An elbow joint on a robot arm needs a fixed stop that carries two bought buffers. Measure from the joint axis and the outer face of its reducer's flange (z = 0), with 0° through the stop's middle; mm.

- The flange is 246 across. A hub of 196 stands inside it.
- The reducer's own M10 screws, class 12.9, sit on a 224 circle every 15°, from 7.5°. They may be longer; no new holes are allowed in the reducer.
- Buffers: 40 wide, 42 high, 85 long, each with one M8 screw. Their middles lie at ±40°, radius 119.5, z 16 to 58, square to the radius.
- A blow of 740 J over 34 mm of stroke, from either side.
- A motor passes at radius 148.
- A 6 mm zeroing pin enters at radius 117, on 0°.
- Make 300 a year.

The blow peaks near 2 x 740 / 0.034 = 44 kN, or about 46 kN at the screw circle. Two screws through the block would hold only 2 x 45 x 0.15 = 13.5 kN by friction. So the block has a thin foot that runs round the flange to both sides and uses twelve of the reducer's screws, which hold about 81 kN.

It is C45, flame cut and then milled. The foot is 5 mm thick, and the block stands 58 high to back the buffers over their full height. The two screws in the block have sunk heads over 45 mm of steel; the other ten clamp the foot.

The inner radius of 99.5 clears the hub by 1.5. The block's outer corners are set back 12 mm, which keeps all of it within radius 146 and clear of the passing motor. Each end face has an M8 thread 20 deep for its buffer, and the zeroing hole is in the top.

The part in FreeCAD (millimetres):

```python
"""J3 stop block."""

import math
import FreeCAD as App
import Part
from FreeCAD import Vector

CLEARANCE = {3: 3.4, 4: 4.5, 5: 5.5, 6: 6.6, 8: 9, 10: 11, 12: 13.5, 16: 17.5, 20: 22}
HEAD_SEAT = {4: 8, 5: 10, 6: 11, 8: 15, 10: 18, 12: 20, 16: 26, 20: 36}
GAUGE_D, GAUGE_DEEP = 6, 8
ORIGIN, Z = Vector(0, 0, 0), Vector(0, 0, 1)


def polar(r, angle, centre=(0, 0)):
    return (centre[0] + r * math.cos(math.radians(angle)), centre[1] + r * math.sin(math.radians(angle)))


def flipped(points):
    return [(x, -y) for x, y in points]


J3_STOP = dict(inner=99.5, buffer=(40, 42, 85), top=58, spread=40, relief=12, gauge=(117, 0))
STOP_END, STOP_GRIP, WING_T, WING_ANGLE = 25, 45, 5, 89
STOP_SCREW_ANGLES, WING_SCREW_ANGLES = (-7.5, 7.5), [side * (22.5 + 15 * k) for side in (-1, 1) for k in range(5)]
BUFFER_TAP = 20
J3_FLANGE = 246
J3_CASE_R = 112
STOP_SCREWS, WING_SCREWS = [[polar(J3_CASE_R, a) for a in angles] for angles in (STOP_SCREW_ANGLES, WING_SCREW_ANGLES)]


def drill(shape, points, z, d, depth):
    """Holes from the height z downwards."""
    for x, y in points:
        shape = shape.cut(Part.makeCylinder(d / 2, depth, Vector(x, y, z - depth)))
    return shape


def counterbore(shape, points, z, thread, seat, depth):
    """Screw holes with the heads' seats that far under the height z."""
    shape = drill(shape, points, z, HEAD_SEAT[thread], seat)
    return drill(shape, points, z, CLEARANCE[thread], depth)


def upright_edges(shape, height):
    """The vertical edges of a prism that stands on z = 0."""
    return [e for e in shape.Edges if abs(e.CenterOfMass.z - height / 2) < 1e-4]


def fanned(points, angle):
    """The points turned by the angle, and then their mirror image about x."""
    half = [polar(math.hypot(x, y), math.degrees(math.atan2(y, x)) + angle) for x, y in points]
    return half + flipped(half)[::-1]


def bore(height):
    """The room inside the stop, with its seam on -x."""
    return Part.makeCylinder(J3_STOP["inner"], height).rotated(ORIGIN, Z, 180)


def stop_block(stop, height):
    """The stop block: about the joint's axis, its middle on +x."""
    inner, (width, _, length) = stop["inner"], stop["buffer"]
    points = fanned([(0.8 * inner, -length / 2), (inner + width, -length / 2), (inner + width - stop["relief"], -length / 2 - STOP_END)], stop["spread"])
    corners = [Vector(x, y, 0) for x, y in points]
    block = Part.Face(Part.makePolygon(corners + corners[:1])).extrude(Vector(0, 0, height))
    block = block.cut(bore(height))
    return block.makeFillet(2, upright_edges(block, height))


def buffer_holes(stop):
    """On the two ends of the stop block."""
    width, high, length = stop["buffer"]
    holes = []
    for s in (-1, 1):
        seat = Vector(stop["inner"] + width / 2, -s * length / 2, stop["top"] - high / 2)
        hole = Part.makeCylinder(8 / 2, BUFFER_TAP, seat, Vector(0, -s, 0))
        holes.append(hole.rotated(ORIGIN, Z, s * stop["spread"]))
    return holes


def wing():
    """The J3 stop block's foot, on the reducer's flange."""
    foot = Part.makeCylinder(J3_FLANGE / 2, WING_T, ORIGIN, Z, 2 * WING_ANGLE).rotated(ORIGIN, Z, -WING_ANGLE)
    foot = foot.cut(bore(WING_T))
    foot = foot.makeFillet(3, upright_edges(foot, WING_T))
    foot = foot.fuse(stop_block(J3_STOP, WING_T)).removeSplitter()
    inside_corners = [
        e for e in upright_edges(foot, WING_T)
        if e.CenterOfMass.x > J3_STOP["inner"]
        and abs(math.hypot(e.CenterOfMass.x, e.CenterOfMass.y) - J3_FLANGE / 2) < 1e-3
    ]
    return foot.makeFillet(11, inside_corners)


top = J3_STOP["top"]
part = stop_block(J3_STOP, top).fuse(wing()).removeSplitter()
part = counterbore(part, STOP_SCREWS, top, 10, top - STOP_GRIP, top)
part = drill(part, WING_SCREWS, WING_T, CLEARANCE[10], WING_T)
for hole in buffer_holes(J3_STOP):
    part = part.cut(hole)
part = drill(part, [polar(*J3_STOP["gauge"])], top + 1, GAUGE_D, GAUGE_DEEP + 1)

result = part
Part.show(result)
```
